- Shields the pressure sensor that lets a small quadcopter hold its height. Propeller gusts and stray light upset the reading, but slow changes in air pressure must get through.
- The sensor is 2.5 x 2.0 mm, with its port in the top face.
- 2.15 mm above that face, on the same centre, is the end of a plastic ring on the body's upper half: 4.4 mm outside, 2.25 inside.
- The piece stays with the upper half when the body is opened, and must press on the sensor again each time it is closed.
- The gap varies by a few tenths between aircraft.
- 200,000 a year.

Air has to seep through but not blow through, which calls for open-cell foam. It must be black, because a pale one lets stray light through to the port. A moulded cap with a small hole would need a seal against the sensor, and would not follow a gap that varies.

I cut it 3 mm thick for the 2.15 mm gap. The squeeze is 0.85 mm, or 28 %, so a few tenths either way still leave it pressed on the port without loading the sensor much.

In plan it is a 4.5 mm square. That covers the whole end of the 4.4 mm ring and laps the sensor by at least 1 mm all round, so no gust reaches the port directly and placing it by hand is forgiving. Self-adhesive strip sticks to the ring, and the bare face meets the sensor. A flat square with 0.5 mm corners is a simple shape for a steel-rule die.

The part in CadQuery (millimetres):

```python
"""Barometer foam."""

import cadquery as cq

FOAM_W = 4.5
FOAM_T = 3
FOAM_CORNER = 0.5

result = (
    cq.Workplane("XY")
    .rect(FOAM_W, FOAM_W)
    .extrude(FOAM_T)
    .edges("|Z")
    .fillet(FOAM_CORNER)
)
```
